A 2.4 GHz radio controller and its small parts fill a 25×21 mm field on the circuit board of a pocket device, and need a grounded metal cover that is soldered to the board. Tracks have to leave the field under its two longer sides, 6 mm either side of the middle. Facing the board, 2.95 mm away, lies the wrapped face of a lithium cell, nominally 5 mm thick; the thickest pack that the case must take is 5.3 mm, and its face lies 2.65 mm away; a 1 mm foam bumper goes between cover and cell, and must not press on the cell when it is new. The volume is 50,000 a year.

Height comes first, and the thickest pack sets it: 1.5 mm of cover plus the 1 mm bumper leaves 0.15 mm to that pack, and 0.45 mm to a cell of nominal thickness. A cover of 1.8 mm would clear only the nominal cell; the thickest pack would squeeze the bumper by 0.15 mm when new. Inside, 1.2 mm is clear for the parts. That takes a controller in the usual QFN package, up to 1 mm high, and the board's designer is asked to choose small parts no taller than that. The can is 26 × 22 mm outside, in 0.3 mm steel, so 25.4 × 21.4 mm is free inside.

At 50,000 a year it pays to stamp it in a progressive die. The four walls are folded, with open corners, which is simpler than drawing a closed box. Two walls have 3 mm gaps where the strip's carrier held the part. Notches of 4 × 0.4 mm let the tracks out, and four 1.5 mm holes vent it. No opening is longer than 4 mm, small beside the radio's 125 mm wavelength. Tin plating makes the steel solderable and keeps it from rusting.

The model, in build123d:

```python
"""Shield. A can with four folded walls; the notches in them let tracks pass."""

from build123d import *

SHIELD = (26, 22, 1.5)  # with a 1 mm bumper on it, this height clears the thickest cell by 0.15
SHIELD_T = 0.3
SHIELD_BEND = 0.3
SHIELD_VENT, SHIELD_VENTS, SHIELD_GATE, SHIELD_NOTCH, SHIELD_NOTCH_X = 1.5, (16, 12), 3, (4, 0.4), 6
ON_BASE = (Align.CENTER, Align.CENTER, Align.MIN)

width, length, height = SHIELD
outer = SHIELD_T + SHIELD_BEND
with BuildPart() as can:
    for plane, across, along in ((Plane.XZ, width, length), (Plane.YZ, length, width)):
        with BuildSketch(plane):
            with Locations((0, height)):
                RectangleRounded(across, 2 * height, outer, align=(Align.CENTER, Align.MAX))
            with Locations((0, height - SHIELD_T)):
                RectangleRounded(across - 2 * SHIELD_T, 2 * height, SHIELD_BEND, align=(Align.CENTER, Align.MAX), mode=Mode.SUBTRACT)
            Rectangle(across, height, align=(Align.CENTER, Align.MIN), mode=Mode.INTERSECT)
        extrude(amount=along / 2 - outer, both=True)
    with GridLocations(width, 0, 2, 1):
        Box(2 * outer, SHIELD_GATE, height, align=ON_BASE, mode=Mode.SUBTRACT)
    with GridLocations(2 * SHIELD_NOTCH_X, length, 2, 2):
        Box(SHIELD_NOTCH[0], 2 * outer, SHIELD_NOTCH[1], align=ON_BASE, mode=Mode.SUBTRACT)
    with GridLocations(*SHIELD_VENTS, 2, 2):
        Cylinder(SHIELD_VENT / 2, height, align=ON_BASE, mode=Mode.SUBTRACT)

result = can.part
```
